The electrical port of a server's backup battery. It sits on the edge of a small circuit board, behind a window in the plastic end wall. Datum: the board's top at its front edge, on the centreline, in mm.

- Plug: five ways at 1.25 pitch, pushed in parallel to the board with up to 50 N.
- Board: 13.6 wide here; surface soldering on the top only.
- End wall: inner face 0.2 in front of the board's edge.
- Window: 8.4 wide at the board, 8.8 at its top edge, 3.65 up. The port should nearly close it, but leave a slit for gas.
- 1 A a contact, at up to 45 °C.
- 200,000 a year; a stock part is preferred.

A bought five-way, side-entry header at 1.25 mm pitch, rated 1 A, fits the plug and the volume without any tooling.

Its shroud is 8 mm wide, 3.4 mm high and 4.2 mm deep. Set with its mouth 0.1 mm past the board's edge, it fills the window but for slits of 0.2 to 0.4 mm, through which gas can leave.

Five pins stand in a cavity 3 mm deep. Their tips are 0.6 mm behind the mouth, so the shroud guides the plug before it meets them.

The contacts' tails at the back are only 0.3 mm wide. The push therefore goes mainly through a solder tab of 2 x 1.5 mm on each side: 50 N over 6 mm² is 8 MPa. Over the tabs the socket is 11 mm wide, which fits the 13.6 mm of board.

The model, in OpenSCAD:

```openscad
// Socket. Mouth at x = 0. Pins: positive, thermistor, negative, clock, data.

$fn = 96;
eps = 0.01;

// 1.25 mm wire-to-board header, side entry
socket_l = 4.2;
socket_w = 8;
socket_h = 3.4;
socket_ways = 5;
socket_pitch = 1.25;

shroud = 0.6;
depth = 3;
pin = 0.3;
pin_z = 1.2;
tail = 1.2;
tab = [2, 1.5, 0.25];

// Box centred on y only
module block(size) {
    translate([0, -size.y / 2, 0]) cube(size);
}

// One child per way, spread along y
module ways() {
    for (i = [0 : socket_ways - 1])
        translate([0, (i - (socket_ways - 1) / 2) * socket_pitch, 0]) children();
}

module cavity() {
    translate([-depth, 0, shroud / 2])
        block([depth + eps, socket_w - 2 * shroud, socket_h - shroud * 1.5]);
}

module pins() {
    translate([-shroud - depth, 0, pin_z])
        ways() block([depth, pin, 2 * pin]);
}

// Tails run on into the back wall
module tails() {
    translate([-socket_l - tail, 0, 0])
        ways() block([tail + shroud, pin, pin]);
}

// Both tabs are one strip that runs through the floor
module tabs() {
    translate([-socket_l / 2 - tab.x / 2, 0, 0])
        block([tab.x, socket_w + 2 * tab.y, tab.z]);
}

module socket() {
    difference() {
        translate([-socket_l, 0, 0]) block([socket_l, socket_w, socket_h]);
        cavity();
    }
    pins();
    tails();
    tabs();
}

socket();
```
